- Closes in the two hinge arms on a load lock's lid, so no hand gets between them, and carries the lid's thin stainless cover, about 6 kg, centred 440 mm ahead of the pivot. Moves with the arms through 55°.
- Origin: top of that cover, below the hinge pivot, midway between the arms. The hood joins the cover there.
- Arms: outer faces 205 mm apart, tops 30 mm up, from 294 mm ahead of the pivot to 105 behind. Each has M4 threads in its outer face, 130 and 280 mm ahead, 8 mm up.
- Cylinder rod: 25 mm thick, on a pin between the arms, 85 mm behind the pivot and 10 up. With the lid open it slants out to the rear and rises 3 mm above the cover's level about 115 mm behind the pivot.
- Wiped with alcohol.
- 20 a year.

This is a plain folded box: 1.5 mm 304 sheet, laser-cut, with four sides bent down and the corners relieved so the bends do not tear. Stainless needs no paint that alcohol could attack, and it welds to the cover.

It is 208 mm wide, so its sides lie flat against the arms' outer faces, 205 mm apart. Four M4 screws through 4.5 mm holes then hold hood and cover together. The cover's weight lies ahead of them, so the front two take about 60 N each (59 × 310 / 150 / 2). Since everything hangs from the arms, the lid below stays free.

Length is 417 mm and height 40 mm, which leaves 6 to 9 mm round the arms' ends and tops.

The rear side has a notch 34 mm wide and 14 mm high. With the lid fully open, the cylinder's rod would otherwise strike the lower edge, as it rises 3 mm above it there. The notch leaves about 11 mm over the rod and 4.5 mm at each side.

The model, in OpenSCAD:

```openscad
// Arm hood. y runs to the rear, and z = 0 is the top of the lid's cover.
// The origin is midway along the hood, 93.5 mm ahead of the hinge pivot.
// HOOD_FRONT, HOOD_REAR and HOOD_SCREWS count from a line 430 mm ahead of the pivot.

$fn = 96;

HOOD_W = 208;
HOOD_FRONT = 128;
HOOD_REAR = 545;
HOOD_H = 40;
THIN = 1.5;
HOOD_SCREWS = [150, 300];

middle = (HOOD_FRONT + HOOD_REAR) / 2;
eps = 0.01;

// An upright outline from z0 to height, with its two top corners rounded.
module arch(width, height, r, z0 = 0) {
    hull() {
        for (side = [-1, 1])
            translate([side * (width / 2 - r), height - r])
                circle(r);
        translate([-width / 2, z0])
            square([width, height - r - z0]);
    }
}

// A sheet with two edges folded down, with an inside radius of bend thicknesses.
module folded(width, height, t, length, bend = 1) {
    linear_extrude(length, center = true)
        difference() {
            arch(width, height, (bend + 1) * t);
            arch(width - 2 * t, height - t, bend * t, -eps);
        }
}

// A sheet with its four edges folded down to z = 0 and its corners relieved.
module pan(width, depth, height, t) {
    relief = 2 * t;
    rotate([90, 0, 0])
        folded(width, height, t, depth - 2 * relief);
    rotate([90, 0, 90])
        folded(depth, height, t, width - 2 * relief);
}

difference() {
    pan(HOOD_W, HOOD_REAR - HOOD_FRONT, HOOD_H, THIN);

    for (y = HOOD_SCREWS)
        translate([0, y - middle, 8])
            rotate([0, 90, 0])
                cylinder(d = 4.5, h = HOOD_W + 2 * eps, center = true);

    // clears the cylinder's rod
    translate([-34 / 2, HOOD_REAR - middle - 10 / 2, -eps])
        cube([34, 10, 14 + eps]);
}
```
